The left slide of a press carries one end of a tilting platen up and down a column. This is its back plate. Datum: the tilt axis, and the face towards the column.

- Two rail carriages, centres 295 and 605 below the axis and 50 behind it, each with four M10 on 60 x 80.
- The lift nut's block, 140 x 110, centred 455 below and 100 in front; it carries 33 kN.
- On the other face, a slew drive on the axis: pilot 80, eight M16 on a 170 circle. Its seat must lie 40 from the datum face, parallel to it.
- A foot block is welded on 705 below the axis, with a lock bolt that pulls 208 kN, 60 from the datum face. Two 15 thick ribs run up the plate's edges, 400 apart outside.
- A cable and a hose are clipped to the datum face near the axis, and run on through the plate and the drive's hollow middle.
- Ten a year.

The lock bolt's pull passes 40 mm beside the middle of the plate where it is thinnest. On a section 400 x 40, less 87 for the 80 bore and the two screw holes beside it, that gives 17 MPa of tension and 100 of bending, about 116 MPa even without the ribs. S355 of 45 mm thickness does it, and welds to foot and ribs.

Rail and slew drive must be parallel, and welding would spoil that. So the plate is cut as a plain rectangle, 400 x 815, from plate 50 thick, welded, and then milled: first 5 mm off its back, which leaves the 45, then a seat 5 mm deep for the drive. The seat is 366 wide and stays 2 mm clear of the ribs.

The 80 bore centres the drive and lets the cable and the hose through. Eight M10 and twelve M16 clearance holes take carriages, drive and nut block. Two 16 mm dowel holes are reamed together with the nut block at assembly, so the lift's load doesn't rest on friction alone. Two M6 threads hold the clips.

CAD program (CadQuery, mm):

```python
"""Slide plate left. x points to the rear and y up from the press's floor, so the tilt axis is at x = 0, y = 2735; z = 0 is the face towards the column."""

import math
import cadquery as cq

UPPER_Z = 2735
FACED = 5  # milled off a seat after welding and stress relief
RAIL_Y = 50
CARRIAGE_Z = (2130, 2440)
CARRIAGE_HOLES = [(a, b) for a in (-30, 30) for b in (-40, 40)]
SCREW_Y = -100
NUT_Z = 2205
NUT_FLANGE_T = 20
ARM_SCREWS, ARM_DOWELS = [(a, b) for a in (-45, 45) for b in (22, 88)], [(0, 25), (0, 85)]
SLIDE_T = 45
SLIDE_D = 400
SLIDE_LOW = 1930
SLIDE_TOP = 2845
SLIDE_FOOT = 100
SLIDE_RIB = 15
SLEW_SEAT_LOW = 2550
PILOT_D = 80
CLIPS = {1: 170, -1: 140}
CLIP_LANE = 6
CLIP_LUG = 16
PITCH = {3: 0.5, 4: 0.7, 5: 0.8, 6: 1, 8: 1.25, 10: 1.5, 12: 1.75, 16: 2, 20: 2.5, 24: 3, 32: 1.5, 36: 3, 56: 4}
CLEAR = {3: 3.4, 5: 5.5, 6: 6.6, 8: 9, 10: 11, 12: 13.5, 16: 17.5, 20: 22}


def polar(radius, angle):
    return radius * math.cos(math.radians(angle)), radius * math.sin(math.radians(angle))


def circle_of(radius, angles, centre=(0, 0)):
    return [(centre[0] + polar(radius, a)[0], centre[1] + polar(radius, a)[1]) for a in angles]


def tapped(size, thread):
    """Threads of that depth, drilled three pitches deeper."""
    pitch = PITCH[size]
    d, depth = size - pitch, thread + 3 * pitch
    return (
        cq.Workplane("XZ")
        .polyline([(0, 0), (size / 2, 0), (size / 2, thread), (d / 2, thread), (d / 2, depth), (0, depth + 0.3 * d)])
        .close()
        .revolve(360, (0, 0, 0), (0, 1, 0))
    )


ARM_Z = NUT_Z + NUT_FLANGE_T
SLIDE_ON_CARRIAGES = [(RAIL_Y + a, z + b) for z in CARRIAGE_Z for a, b in CARRIAGE_HOLES]
SLIDE_ON_ARM, SLIDE_DOWELS = [[(SCREW_Y + a, ARM_Z + b) for a, b in spots] for spots in (ARM_SCREWS, ARM_DOWELS)]
SLEW_FIXING = circle_of(85, [45 * (k + 0.5) for k in range(8)], (0, UPPER_Z))
SLEW_SEAT_W, SLEW_SEAT_R = SLIDE_D - 2 * SLIDE_RIB - 4, 10
CLIP_SCREWS = [(y, UPPER_Z + a * (CLIP_LANE + CLIP_LUG)) for a, y in CLIPS.items()]

slew_seat = (
    cq.Workplane("XY", origin=(0, SLIDE_TOP, SLIDE_T - FACED))
    .rect(SLEW_SEAT_W, 2 * (SLIDE_TOP - SLEW_SEAT_LOW))
    .extrude(2 * FACED)
    .edges("|Z")
    .fillet(SLEW_SEAT_R)
)

slide_bottom = SLIDE_LOW + SLIDE_FOOT
part = (
    cq.Workplane("XY")
    .moveTo(0, (slide_bottom + SLIDE_TOP) / 2)
    .rect(SLIDE_D, SLIDE_TOP - slide_bottom)
    .extrude(SLIDE_T)
    .cut(slew_seat)
    .pushPoints(SLIDE_ON_CARRIAGES)
    .circle(CLEAR[10] / 2)
    .cutBlind(SLIDE_T)
    .pushPoints(SLIDE_ON_ARM + SLEW_FIXING)
    .circle(CLEAR[16] / 2)
    .cutBlind(SLIDE_T)
    .pushPoints(SLIDE_DOWELS)
    .circle(16 / 2)
    .cutBlind(SLIDE_T)
    .pushPoints([(0, UPPER_Z)])
    .circle(PILOT_D / 2)
    .cutBlind(SLIDE_T)
)

clip_thread = tapped(6, 14)
for x, y in CLIP_SCREWS:
    part = part.cut(clip_thread.translate((x, y, 0)))

result = part
```
